Small job, three a year: the cable chain of a lift ends above the lift's plate, and its end needs a support that travels with the plate.

Datum is the plate's top edge and the chain's centre line. The chain's end is 64 wide. Its flat foot lies in the plane of the plate's rear face, on the front of your piece, and is held from the front by two M5 screws, 30 apart, at 135 above the edge. The plate has two holes for M8 screws, also put in from the front, at 50 and 80 below the edge. An earth lug with an M8 screw goes on at 30 above.

Behind the plate there are 55 mm to the column, and guide blocks start 65 to one side. Allow 50 N from the chain, fore and aft, at the pin of its end, 60 above the M5 screws. No hand can reach behind for nuts.

Since the chain's foot lies in the plane of the plate's rear face, a flat strip behind the plate meets both without a bend or spacer. I cut it by laser from S235, 255 × 64 × 10, as wide as the chain.

All screws come from the front and nobody can hold a nut, so every hole is threaded. The 10 mm thickness gives M8 1.25 diameters of thread and M5 two. It also leaves 45 mm to the column.

If the chain pulls forwards or backwards with 50 N, the arm from its pin to the upper plate screw is 60 + 135 + 50 = 245 mm. Through that hole the section is 56 × 10, so the stress is 12,250 × 6 / (56 × 10²) = 13 MPa, and the top moves about 0.2 mm.

The strip ends 25 mm above the chain's screws and 15 mm below the lower plate screw. The holes are drilled in a jig, and the piece is zinc-plated, which also gives the earth lug a conducting face.

The model, in CadQuery:

```python
"""Z chain post. x runs up from its lower end, 95 below the plate's top edge; y = 0 is the chain's centre line; z runs forward from its rear face."""

import cadquery as cq

PLATE = 10
CORNER_R = 4
LINK_PITCH = 60
CHAIN_SCREW = 60
CHAIN_SCREWS = 30
Z_BEND_Z = 2205
Z_POST_W, Z_POST_Z, Z_POST_SCREWS_Z = 64, (1555, 1810), (1570, 1600)
LIFT_EARTH_Z = 1680
Z_CHAIN_LYING, Z_CHAIN_FLYING = 1, 6

# The screws of the moving end
Z_CHAIN_END_Z = Z_BEND_Z - LINK_PITCH + (Z_CHAIN_LYING - Z_CHAIN_FLYING) * LINK_PITCH
CHAIN_SCREW_X = Z_CHAIN_END_Z - CHAIN_SCREW - Z_POST_Z[0]

result = (
    cq.Workplane("XY")
    .box(Z_POST_Z[1] - Z_POST_Z[0], Z_POST_W, PLATE, centered=(False, True, False))
    .edges("|Z")
    .fillet(CORNER_R)
    .faces(">Z")
    .workplane(origin=(0, 0, 0))
    .pushPoints([(z - Z_POST_Z[0], 0) for z in (*Z_POST_SCREWS_Z, LIFT_EARTH_Z)])
    .hole(8)
    .faces(">Z")
    .workplane(origin=(0, 0, 0))
    .pushPoints([(CHAIN_SCREW_X, s * CHAIN_SCREWS / 2) for s in (-1, 1)])
    .hole(5)
)
```
